- Holds 1.5 L of open water on the floor of an incubator, to keep the air humid.
- A round bowl stands in its centre and must stay dry inside: 31 mm high, 230 mm across the rim, about 204 mm across the body. A laser seam round the bowl's floor welds it to the pan's floor.
- Incubator floor: flat over 420 × 465 mm. The lowest shelf leaves 84 mm above it.
- Lifted out full, by gloved hands, through the front.
- Always wet at 37 °C; autoclaved between runs, sometimes left in at 180 °C.
- 1,500 a year.

Water that stands for weeks, then an autoclave: that calls for 304 stainless with no seam in the walls. The pan is drawn in one stroke from 0.8 mm sheet.

Inside the rim it measures 259 × 404 mm. The bowl takes about 0.033 m² of that, so 1.5 L stands in the remaining 0.072 m² at a depth of 21 mm. This is 10 mm below the bowl's rim. The empty bowl weighs about 0.36 kg and displaces about 0.7 L at that depth, so only its weld keeps it from floating. The pan is 41 mm high, which leaves 19 mm above the water for the slop of carrying it, and plenty of room below the shelf.

A flat rim, 13 mm wide, runs all round. Gloved fingers lift by it, and it stiffens the thin walls. Full, pan and bowl weigh about 3 kg, and a trimmed edge 0.8 mm thick, left square, could cut a glove. So this edge is deburred and rounded to 0.3 mm, above and below, all the way round.

Corners are R20 and the floor edge R8, so the sheet flows without tearing and a cloth reaches into them. Under the rim the radius is 3.2 mm, four times the thickness.

The model, in CadQuery:

```python
"""Outer pan, drawn upside down: the rim's top lies on z = 0, the underside of the floor at z = 41."""

import cadquery as cq

PAN_W = 285
PAN_L = 430
PAN_H = 41
PAN_RIM = 13
PAN_T = 0.8

trim = 0
w = PAN_W - 2 * PAN_RIM
h = PAN_L - 2 * PAN_RIM
r = 20
depth = PAN_H - PAN_T
t = PAN_T
floor_r = 8
rim_r = 3.2
rim = PAN_RIM + trim
corner = 4
edge_r = 0.3  # the rim's trimmed edge, rounded above and below for gloved fingers


def form(skin):
    block = cq.Workplane("XY", origin=(0, 0, skin - 10)).box(
        2 * w, 2 * h, 10, centered=(True, True, False)
    )
    body = (
        cq.Workplane("XY")
        .rect(w + 2 * skin, h + 2 * skin)
        .extrude(depth + skin)
        .edges("|Z")
        .fillet(r + skin)
        .faces(">Z")
        .edges()
        .fillet(floor_r + skin)
    )
    foot = cq.selectors.BoxSelector(
        (-0.75 * w, -0.75 * h, skin - 0.1),
        (0.75 * w, 0.75 * h, skin + 0.1),
        boundingbox=True,
    )
    return block.union(body).edges(foot).fillet(rim_r + t - skin)


outline = (
    cq.Workplane("XY")
    .rect(w + 2 * rim, h + 2 * rim)
    .extrude(depth + t)
    .edges("|Z")
    .fillet(corner)
)

result = (
    form(t)
    .cut(form(0))
    .intersect(outline)
    .faces("<X or >X or <Y or >Y")
    .edges("#Z")
    .fillet(edge_r)
)
```
